This ring seals one port joint of a gas stick against the room, to below 1e-9 mbar l/s of helium, with very pure and partly corrosive gas inside at anything from vacuum to 10 bar. It lies in two facing counterbores, 7.8 mm across, whose floors are 2.3 apart once the joint is closed; each floor has a 4.6 bore and round it a bead 5.8 across and 0.2 high, to be burnished to 300 HV, and the bolts can spare an estimated 5 kN for pressing the beads in. In 15 of the 17 joints on a stick, a 0.3 thick sheet retainer at mid-height must hold the ring by three barbs on a 7.4 circle; 17,000 are needed a year, plus spares, as a joint gets a new one whenever it is opened.

Rubber would let helium through, so the seal is metal, and the ring has to be the softer partner. It is turned from 316L, like the wetted parts round it, and annealed to 130 HV against the beads' 300. The beads then mark the ring and stay sharp for the next one.

With the joint closed, the bead tips are 2.3 - 2 x 0.2 = 1.9 apart. The ring is 2.1 thick, so each bead has to sink 0.1 into it. The circular marks in its faces are these imprints, drawn 0.07 deep so that bead and ring still overlap by 0.03 in the model; they are not machined.

The bolts can press the beads in that far only if the flat on each bead's tip is narrow. At 0.1 deep, a 0.2 wide flat and its flank would bear on a band from 5.2 to 5.8 across, or 5.2 mm2; at 130 HV, about 1,275 N/mm2, that takes some 6.6 kN, and the bolts can spare 5. The ports' designer is therefore asked for a flat 0.1 wide (BEAD_W) on every bead. The band then runs from 5.4 to 5.8 across, or 3.5 mm2, and the force is 4.5 kN. The imprints are drawn to suit.

The outside is 7.7, which leaves 0.05 all round in the counterbore and keeps the ring central under the beads. Its 4.6 bore matches the ports, so no step stands in the gas.

The groove for the barbs is 7.3 across at its root and 0.6 wide. That is twice the sheet's thickness, so the ring can settle between the beads without hanging on the retainer.

The part in CadQuery (millimetres):

```python
"""Gasket. A flat ring, annealed to 130 HV, with a groove for the retainer; the beads of the two ports bite into it."""

import cadquery as cq

SEAL_DEPTH = 1
PORT_D = 4.6
BEAD_D, BEAD_W, BEAD_H, BEAD_FLANK = 5.8, 0.1, 0.2, 0.6  # the W-seal bead on each port's floor; its burnishing to 300 HV is left out
RETAINER_T = 0.3
GASKET_D, GASKET_T, GASKET_ROOT, GASKET_GROOVE, BITE = 7.7, 2.1, 7.3, 0.6, 0.03


def bead(top):
    """The section of a port's bead, from its outer edge down its flank into the bore."""
    r = BEAD_D / 2
    return [(r, top), (r - BEAD_W, top), (r - BEAD_W - BEAD_FLANK, top + BEAD_FLANK)]


bitten = True

p = (
    cq.Workplane("XY")
    .circle(GASKET_D / 2)
    .circle(PORT_D / 2)
    .extrude(GASKET_T / 2, both=True)
    .faces("<Z or >Z")
    .edges(cq.selectors.RadiusNthSelector(-1))
    .chamfer(0.15)
)
groove = (
    cq.Workplane("XY")
    .circle(GASKET_D / 2 + 1)
    .circle(GASKET_ROOT / 2)
    .extrude(GASKET_GROOVE / 2, both=True)
)
p = p.cut(groove)

if bitten:
    top = SEAL_DEPTH - BEAD_H + RETAINER_T / 2 + BITE
    bite = (
        cq.Workplane("XZ")
        .polyline(bead(top)[::-1] + [(BEAD_D / 2, top + BEAD_FLANK)])
        .close()
        .revolve(360, (0, 0), (0, 1))
    )
    p = p.cut(bite).cut(bite.mirror("XY"))

result = p
```
